In a hand-held dispenser pipette, two hooks catch a disposable tip under its flange. This part slides above the flange and presses it down on the hooks, so that the tip does not shift while dispensing.

Origin: tip axis, at the chassis ring where the part rests; y rearward, z up, mm.

- Tip: flange 22 across, its top at z 1.5 when latched. A piston rod of up to 12.5 passes through.
- Chassis: bore 22.3, open to the front. Its upper stop, at z 3.6, must allow the latched part 0.1 more lift.
- Two steel rods, 3 thick, at x ±5.5, y -12.8.
- Two springs at x ±6.3, y -7.8, with upper seats at z 11: outside 3.2, wire 0.45, free length 11, 2.16 N/mm.
- The carriage comes down to z 17.3 over the rods.

Filling pulls the flange up with as much as 30 N. Sample splashes and 70% ethanol can get in; 15 to 40 °C. Yearly need: 8,000.

Two things matter here: a steady push on the flange, and a plate that stays level although its rods stand to one side.

The plate is 2 mm thick. With the flange latched, that leaves the 0.1 mm of lift under the upper stop and compresses each spring by 3.5 mm, so they press with 2 x 2.16 x 3.5 = 15 N. The springs stand over the flange, 10 mm from the axis. Pegs 2 mm thick centre them.

The guides are 12 mm long with 3.1 mm bores. The 0.1 mm of play then lets the far edge, 23.8 mm from the rods, move 0.2 mm. Bores through the plate alone would allow 1.2 mm.

The 13 mm opening clears the largest piston rod by 0.25 mm all round.

I mould it in acetal, which slides well on steel. The guide bores are cored small and reamed, and the gate sits on the front of a guide, where nothing slides.

The model, in build123d:

```python
"""Abutment."""

from build123d import *

FLANGE_D = 22
ABUTMENT_T, ABUTMENT_BORE, ABUTMENT_GUIDE, ABUTMENT_SPRINGS = 2, 13, 12, [(6.3, -7.8), (-6.3, -7.8)]
PEG_D = 2
PEG_L = 1.5
RODS = [(-5.5, -12.8), (5.5, -12.8)]
ROD_D = 3
GUIDE_D = 5.8
GUIDE_BORE = ROD_D + 0.1


def pins(plane, places, d, length, taper=0, mode=Mode.ADD):
    """Round bosses or holes in the part being built."""
    with BuildSketch(plane) as discs:
        with Locations(*places):
            Circle(d / 2)
    extrude(discs.sketch, length, taper=taper, mode=mode)


with BuildPart() as abutment:
    with BuildSketch():
        Circle(FLANGE_D / 2)
        with Locations(*ABUTMENT_SPRINGS):
            Circle(2.6)
        with Locations((0, RODS[0][1] + 2.5)):
            Rectangle(2 * RODS[1][0] + GUIDE_D, 5)
        with Locations(*RODS):
            Circle(GUIDE_D / 2)
        Circle(ABUTMENT_BORE / 2, mode=Mode.SUBTRACT)
    extrude(amount=ABUTMENT_T)
    pins(Plane.XY.offset(ABUTMENT_T), RODS, GUIDE_D - 0.2, ABUTMENT_GUIDE - ABUTMENT_T, 1)
    pins(Plane.XY.offset(ABUTMENT_T), ABUTMENT_SPRINGS, PEG_D, PEG_L)
    pins(Plane.XY, RODS, GUIDE_BORE, ABUTMENT_GUIDE, mode=Mode.SUBTRACT)

result = abutment.part
```
